The top of each shock absorber on a small rover hangs from a bracket on the body's side plate. Take the centre of the shock's ball as datum; the plate's outer face lies 8.5 mm from it.
- The ball is held by an M3 x 12 screw that runs level, along the plate. Its foot, 5.5 mm across, needs a flat face 4.5 mm from the ball's centre. The screw reaches 4 mm past that face.
- The plate is 3 mm acrylic. Level with the ball it has a 5.8 mm round hole 13 mm away and a level slot, 5.8 x 6.4 mm, 22.5 mm away. Behind each sits an M3 thread.
- Load: 50 N up or down at the ball, on a shaker.
- On one side of the rover a cover hangs 9.5 mm above the holes' line.
- One design for all four corners; eight a year.

A small block that takes screws in two directions is simplest as a print, solid PETG, 23 x 12 x 14 mm. At 12 mm high it stays 3.5 mm below the cover, and its symmetry lets it fit every corner.

The load acts beyond both holes, so the nearer one takes 50 x 22.5 / 9.5 = 118 N. I don't leave that to the M3 screws in bare acrylic. A 5.6 mm spigot round each screw enters the plate and spreads it: 118 N on a ring of 15.5 mm² is 7.6 MPa in shear.

The screws' heads sink into 6 mm counterbores, with 5 mm of plastic below them. An M3 x 12 then reaches 4 mm into the thread behind the plate.

The shock's screw goes into a heat-set insert in the end face, 8.5 mm off the plate. The block is printed standing on the end away from the ball, with support under the spigots. With the spigots upward, the load would shear them between their layers, where printed PETG has about half its strength, and 7.6 MPa to and fro on a shaker could part them. Standing, the layers run along the spigots. The block itself then bends across its layers, but at the nearer hole that is only 50 x 13 = 650 N mm, or about 2 MPa.

The model, in FreeCAD:

```python
"""Shock bracket. x = 0 is the end that takes the shock's screw, z = 0 lies on the side plate."""

import FreeCAD as App
import Part
from FreeCAD import Vector

CLEAR = {2: 2.4, 2.5: 2.9, 3: 3.4, 4: 4.5, 5: 5.5}  # clearance holes
INSERT_LENGTH = {2: 3, 2.5: 4, 3: 4}  # heat-set inserts, d + 1 across
INSERT_ROOM = 2  # the hole goes on past the insert
LEAD_IN = 0.5
PEG_HEIGHT = 2.5  # the height of the spigots
HALF_WIDTH = 67
SHOCK_Y, SHOCK_TOP = 75.5, (75, 149.5)
BALL_FOOT = 4.5
BRACKET, BRACKET_HOLES, BRACKET_GRIP = (23, 12, 14), (52.5, 62), 5
BRACKET_SPIGOT = 5.6  # round each screw, in the side plate
DOWN = Vector(0, 0, -1)
AFT = Vector(1, 0, 0)


def sink(point, way, d, depth):
    """A flat-bottomed hole under a point on a face that looks along way."""
    return Part.makeCylinder(d / 2, depth, point, way * -1)


def insert_hole(point, way, d):
    return sink(point, way, d + 1, INSERT_LENGTH[d] + INSERT_ROOM)


def peg(point, way, d):
    """A peg with a lead-in, standing on a point."""
    height = PEG_HEIGHT - LEAD_IN
    shank = Part.makeCylinder(d / 2, height, point, way)
    tip = Part.makeCone(d / 2, d / 2 - LEAD_IN, LEAD_IN, point + way * height, way)
    return shank.fuse(tip)


def post(d, z0, z1, at):
    """An upright cylinder from z0 to z1 at each point."""
    return [Part.makeCylinder(d / 2, z1 - z0, Vector(x, y, z0)) for x, y in at]


holes = [(x - SHOCK_TOP[0] + BALL_FOOT, 0) for x in BRACKET_HOLES]

length, width, height = BRACKET
bracket = Part.makeBox(length, width, height, Vector(-length, -width / 2, 0))
upright = [e for e in bracket.Edges if abs(e.CenterOfMass.z - height / 2) < 0.01]
bracket = bracket.makeFillet(1.5, upright)
rim = [e for e in bracket.Edges if abs(e.CenterOfMass.z - height) < 0.01]
bracket = bracket.makeChamfer(0.8, rim)

bracket = bracket.fuse([peg(Vector(x, y, 0), DOWN, BRACKET_SPIGOT) for x, y in holes]).removeSplitter()
bracket = bracket.cut(post(CLEAR[3], -PEG_HEIGHT, BRACKET_GRIP, holes))
bracket = bracket.cut(post(6, BRACKET_GRIP, height, holes))
bracket = bracket.cut(insert_hole(Vector(0, 0, SHOCK_Y - HALF_WIDTH), AFT, 3))

result = bracket.removeSplitter()
Part.show(result)
```
